A robot's forearm tube has to be joined to its first wrist joint so that it can be parted again. The tube's far end is closed, so the last fastening is reached only from outside, and should be on the underside, at 270°. From the joint's face as zero: it has a 53 mm pilot bore 3.5 mm deep, eight M3 threads 6.3 mm deep on a 64 mm circle from 22.5°, and a 3 mm pin at 30 mm radius and 180° that stands out 4 mm. The tube, 80 mm outside and 74 mm inside over its last 27 mm (73 mm beyond), ends at the same face. Wires pass through a bore of at least 40 mm, and a connector of 25 × 10 × 8.5 mm is parked inside by a clip with a 3 mm peg, at 180° and 20 mm height. The joint can twist or bend the connection with up to 57 N m, plus 100 N acting 47 mm away. One per robot, 3,000 a year.

The order of work shapes this part: it is screwed to the joint first, then slid into the tube and fixed from outside. It is a plug turned from 6061, 73.94 mm across and 25 mm long, so the tube's bore supports it against bending.

Eight M3 × 30 pass through its full length and enter the joint by 5 mm. At 2.9 kN each they hold 8 × 2,900 × 0.12 × 0.032 = 89 N m by friction, against 57.

The wall is 9.5 mm thick, which leaves room for these screws and for six radial M4 threads. Those lie at 225, 270 and 315°, in rows at 8 and 19 mm. A twist of 57 N m loads each with about 57 / 0.037 / 6 = 257 N.

A 55 mm room holds the connector, whose clip has a 3 mm hole in the wall. The wires leave through a 44 mm bore, and a 52.96 mm pilot centres the plug.

The part in CadQuery (millimetres):

```python
"""Forearm end."""

import cadquery as cq

LEAD = 0.5  # lead-in chamfer
PILOT_PLAY, COVER_PLAY = 0.02, 0.03  # a side, off the spigot; more where the bore has a thin wall
DOWEL_PLAY = 0.03
PEG_D = 3
PILOT_R, PILOT = 26.5, 2.5  # output flange
LINK_PCD, LINK_COUNT, LINK_START, LINK_CLEAR = 64, 8, 22.5, 3.4
DOWEL_D, DOWEL_LENGTH, DOWEL_PCD = 3, 8, 60
FORE_R = 40
TUBE_WALL = 3
ARM_HOLDER_Z = 20
PLUG_LENGTH, PLUG_FLOOR, PLUG_BORE_R, PLUG_ROOM_R = 25, 3, 22, 27.5
FORE_HOLDER_WAY = 180  # angle of the connector's clip
WRIST_SCREW_D = 4
WRIST_SCREW_WAYS = (-45, 0, 45)
WRIST_SCREW_Z = (8, 19)

pilot, spigot = PILOT_R - PILOT_PLAY, FORE_R - TUBE_WALL - COVER_PLAY

plug = (
    cq.Workplane("XZ")
    .polyline([
        (PLUG_BORE_R, -PILOT), (pilot, -PILOT), (pilot, 0), (spigot, 0),
        (spigot, PLUG_LENGTH), (PLUG_ROOM_R, PLUG_LENGTH),
        (PLUG_ROOM_R, PLUG_FLOOR), (PLUG_BORE_R, PLUG_FLOOR),
    ])
    .close()
    .revolve(360, (0, 0, 0), (0, 1, 0))
)
# both ends of the bore, then the outside of the pilot and the rim
plug = plug.edges(cq.selectors.RadiusNthSelector(0)).chamfer(LEAD)
plug = plug.faces("<Z").edges(cq.selectors.RadiusNthSelector(-1)).chamfer(LEAD)
plug = plug.faces(">Z").edges().chamfer(LEAD)

link_holes = (
    cq.Workplane("XY")
    .polarArray(LINK_PCD / 2, LINK_START, 360, LINK_COUNT)
    .circle(LINK_CLEAR / 2)
    .extrude(PLUG_LENGTH)
)
dowel_hole = (
    cq.Workplane("XY")
    .center(-DOWEL_PCD / 2, 0)
    .circle((DOWEL_D + DOWEL_PLAY) / 2)
    .extrude(DOWEL_LENGTH / 2 + 1.5)
)
plug = plug.cut(link_holes).cut(dowel_hole)

wrist_holes = (
    cq.Workplane("XZ")
    .workplane(offset=PLUG_BORE_R)
    .pushPoints([(0, z) for z in WRIST_SCREW_Z])
    .circle(WRIST_SCREW_D / 2)
    .extrude(FORE_R - PLUG_BORE_R)
)
for way in WRIST_SCREW_WAYS:
    plug = plug.cut(wrist_holes.rotate((0, 0, 0), (0, 0, 1), way))

peg_hole = (
    cq.Workplane("YZ")
    .workplane(offset=PLUG_BORE_R)
    .center(0, ARM_HOLDER_Z)
    .circle(PEG_D / 2)
    .extrude(FORE_R - PLUG_BORE_R)
    .rotate((0, 0, 0), (0, 0, 1), FORE_HOLDER_WAY)
)

result = plug.cut(peg_hole)
```
